This cover closes the front half of a low robot above a scanner slot that ends 138 mm over the floor; 300 a year, with €5,000 for tooling. From the floor and the axle's middle, it rests on four M4 tabs, 258 high, 152 to either side, 150 and 340 ahead, each topped by a 3 mm disc; carries a bellows, 545 wide and reaching 373.5 ahead, on a flat 264 high; clears wheel guards of 104 radius centred 87.5 high; and lifts off over a 360 turntable and a platform 256 wide reaching 218 ahead. It lets through a 43 sensor head 448 ahead, which looks forward from 228 high, with a 19 wide hood leg 34 behind it, a 22 stop button on the nose, 152 left and 184 high, and a 128 x 32 control panel on the left flank, 269 ahead and 170 high, all within 314 to each side and 498 ahead.

The tooling money rules out an injection mould of this size. ABS sheet, 5 mm thick, is vacuum formed over a one-sided tool and trimmed on a router. Clamped 50 mm outside a tool 594 by 476 mm and 126 mm high, it stretches from 0.40 to 0.67 m², which leaves a wall of 3 mm on average, and less at the corners. The walls lean in by 1 degree to release, and the ledge is rounded to 5 mm so that the hot sheet follows it.

The top is flat at 264 mm for the bellows. Ahead of it the cover steps down to a ledge at 228 mm, so the sensor looks out below the bellows. A 47 mm hole leaves 2 mm round the sensor, which stays on the frame when the cover lifts off. A slot behind it passes the hood's leg.

The opening in the top joins a circle of 184 mm radius, for the turntable, to a rectangle 268 mm wide, for the platform. The wheel arches leave 1.5 mm round the guards. Four 12 mm holes let the screw heads sit on the discs, below the surface. The cover ends 5 mm short of the axle, to leave a seam.

The model, in build123d:

```python
"""Front cover."""

import math
from functools import cache
from build123d import *

HALF_W, HALF_L, CORNER_R = 299, 483, 87  # at FLOOR_Z, the foot of the whole body; this cover starts 116 higher and 2 further in
DRAFT = 1  # the walls lean in for the forming tool
WALL = 3
FLOOR_Z, LEDGE_Z, TOP_Z = 22, 228, 264
PLINTH_L, PLINTH_CHAMFER, FOOT_R = 391, 12, 2.5
LEDGE_R = 5  # the hot sheet must follow the tool round each ledge
SEAM = 10
ARCH_R = 105.5
FRONT_SLOT, REAR_SLOT = (100, 138), (145, 183)
HATCH_W, HATCH_L, HATCH_R = 268, 464, 184  # opening for the lift
TOP_SCREWS = [(side * 152, y) for side in (1, -1) for y in (-150, -340)]
SKIRT_HOLE = 12
PANEL_Y = -269
PANEL_Z = 170
PANEL_W = 128
PANEL_H = 32
STOP_X, STOP_Z, STOP_HOLE = 152, (184, 205), 22.5  # IEC 60947-5-1 panel hole
SERVICE_X = (-152, -100)  # only for the rear cover, which the same program draws: charge socket and brake release
LIDAR_Y = -448
LIDAR_HOLE = 47
LIDAR_POCKET = (82, 0.8)  # width and depth of the flat in the ledge
HOOD_LEG = 19
HOOD_Y = -413
WHEEL_R = 87.5
LEAN = math.tan(math.radians(DRAFT))
DOWN = (Align.CENTER, Align.CENTER, Align.MAX)


def level(z, down=False):
    """A face at height z that looks up, or down; x stays x."""
    return Plane((0, 0, z), x_dir=(1, 0, 0), z_dir=(0, 0, -1 if down else 1))


def holes(plane, points, d, depth):
    with Locations(*[plane.location * Pos(*p) for p in points]):
        Cylinder(d / 2, depth, align=DOWN, mode=Mode.SUBTRACT)


def outline(corners):
    """A polygon from x, y and, where given, the corner's radius."""
    if sum(a[0] * b[1] - a[1] * b[0] for a, b in zip(corners, corners[1:] + corners[:1])) < 0:
        corners = corners[::-1]
    with BuildSketch() as s:
        Polygon(*[c[:2] for c in corners], align=None)
        for x, y, *r in corners:
            if r and r[0]:
                fillet(s.vertices().sort_by_distance((x, y, 0))[0], r[0])
    return s.sketch.face()


def aim(at, way, across=None):
    return Location(Plane(at, x_dir=across, z_dir=way))


def lean_in(z):
    return (z - FLOOR_Z) * LEAN


def on_front(x, z):
    """On the outside of the end wall, z pointing out."""
    return aim((x, lean_in(z) - HALF_L, z), (0, -1, LEAN), (1, 0, 0))


SLOTS = (FRONT_SLOT, REAR_SLOT)


def plan(inset, z, half_l=HALF_L, wider=0):
    """The body seen from above at height z."""
    inset += lean_in(z)
    with BuildSketch() as s:
        RectangleRounded(2 * (HALF_W + wider - inset), 2 * (half_l - inset), CORNER_R - inset)
    return s.sketch.face()


def hull(inset, z0, z1):
    with BuildPart() as p:
        extrude(level(z0) * plan(inset, z0), z1 - z0, taper=DRAFT)
    return p.part


def stepped(step, z, height, inset, z0, edge=0):
    """The hull up to a rounded ledge at z, and above it only what lies inside the step's outline."""
    with BuildPart() as low:
        add(hull(inset, z0, z))
        fillet(low.edges().group_by(Axis.Z)[-1], LEDGE_R - inset)
    with BuildSketch(level(z)) as sole:
        add(step)
        offset(amount=FOOT_R + inset + 0.5)
    with BuildPart() as p:
        extrude(level(z) * step, height, taper=DRAFT)
        if edge:
            chamfer(p.edges().group_by(Axis.Z)[-1], edge)
        extrude(sole.sketch, -LEDGE_R - 1)
        fillet(p.faces().filter_by(Plane.XY).sort_by(Axis.Z)[1].inner_wires()[0].edges(), FOOT_R + inset)
        add(hull(inset, z0, TOP_Z + 10), mode=Mode.INTERSECT)
        add(low.part)
    return p.part


@cache
def cover_body(inset, z0):
    z = LEDGE_Z - inset
    return stepped(plan(inset, z, PLINTH_L, 0.5), z, TOP_Z - LEDGE_Z, inset, z0, PLINTH_CHAMFER - 0.6 * inset)


def arch():
    """The wheel opening seen from the side, as y and z."""
    with BuildSketch() as s:
        with Locations((0, WHEEL_R - ARCH_R)):
            SlotCenterToCenter(2 * ARCH_R, 2 * ARCH_R, rotation=90)
    return s.sketch.face()


def window(w, h, r):
    with BuildSketch() as s:
        RectangleRounded(w, h, r)
    return s.sketch.face()


def hatch():
    with BuildSketch() as s:
        RectangleRounded(HATCH_W, HATCH_L, 40)
        Circle(HATCH_R)
    return s.sketch.face()


def lidar_hole():
    with BuildSketch() as s:
        with Locations((0, LIDAR_Y)):
            Circle(LIDAR_HOLE / 2)
        with Locations((0, HOOD_Y - 8)):
            RectangleRounded(HOOD_LEG + 5, 20, 2.5)
    return s.sketch.face()


def lidar_pocket():
    with BuildSketch() as s:
        add(outline([(side * LIDAR_POCKET[0] / 2, y, 5.5) for side, y in ((1, -HALF_L - 4), (1, -PLINTH_L), (-1, -PLINTH_L), (-1, -HALF_L - 4))]))
    return s.sketch.face()


end = 0

z0 = SLOTS[end][1]
with BuildPart() as p:
    add(cover_body(0, z0))
    add(cover_body(WALL, z0 - 5), mode=Mode.SUBTRACT)
    split(bisect_by=Plane.XZ.offset(SEAM / 2))
    extrude(Plane.YZ * arch(), HALF_W + 5, both=True, mode=Mode.SUBTRACT)
    extrude(level(TOP_Z) * hatch(), WALL + 1, both=True, mode=Mode.SUBTRACT)
    holes(level(TOP_Z), TOP_SCREWS, SKIRT_HOLE, WALL + 1)
    holes(Plane(on_front(STOP_X, STOP_Z[end])), [(0, 0, 1)], STOP_HOLE, WALL + 2)
    if end == 0:
        extrude(level(LEDGE_Z) * lidar_hole(), WALL + 1, both=True, mode=Mode.SUBTRACT)
        extrude(level(LEDGE_Z) * lidar_pocket(), LIDAR_POCKET[1], both=True, mode=Mode.SUBTRACT)
        extrude(Plane.YZ.offset(HALF_W) * Pos(PANEL_Y, PANEL_Z) * window(PANEL_W, PANEL_H, 3), 10, both=True, mode=Mode.SUBTRACT)
    else:
        for x in SERVICE_X:
            holes(Plane(on_front(x, STOP_Z[end])), [(0, 0, 1)], STOP_HOLE, WALL + 2)

result = p.part
```
